This seal lies between the flat flange of a slurry vessel and its flat cover, both 390 mm across and drawn together by twelve M16 studs on a 350 mm circle. The flange's bore is 268.6 mm, the slurry is water-based at up to 10 bar, and the cover comes off whenever the vessel is cleaned. One is fitted to each of 60 machines a year.

The studs leave a wide land inside their circle, and that is where the sealing happens: from the 270 mm bore of the gasket to the stud holes there are 31 mm of rubber. The bore is cut slightly larger than the flange's, but a lip still forms: rubber keeps its volume, so a sheet drawn down from 3 to 2.5 mm spreads about 5 mm at each edge, and over 4 mm of that hangs into the slurry. The lip is soft and the land behind it still seals, but the slurry wears it. The bore should be cut at 280 mm, not at the 270 mm drawn here: squeezed, it then closes to about 270 mm, just clear of the flange's bore, and 26 mm of rubber are left inside the stud holes. Until that is changed, look the lip over for wear whenever the cover is off.

I carry the sheet on past the studs to the full 390 mm. The twelve 18 mm holes then place the gasket by themselves, and the flange can't tip about an inner ring when the nuts are tightened.

EPDM suits water-based slurry. It is cut from 3 mm sheet and drawn down to 2.5 mm.

CAD program (CadQuery, mm):

```python
"""Cover gasket."""

import cadquery as cq

GASKET_T = 3
SEAT_R = 195
STUD_R = 175
STUDS = 12
CANISTER_D = 270
FLANGE_HOLE = 18

result = (
    cq.Workplane("XY")
    .circle(SEAT_R)
    .circle(CANISTER_D / 2)
    .extrude(GASKET_T)
    .cut(
        cq.Workplane("XY")
        .polarArray(STUD_R, 0, 360, STUDS)
        .circle(FLANGE_HOLE / 2)
        .extrude(GASKET_T)
    )
)
```
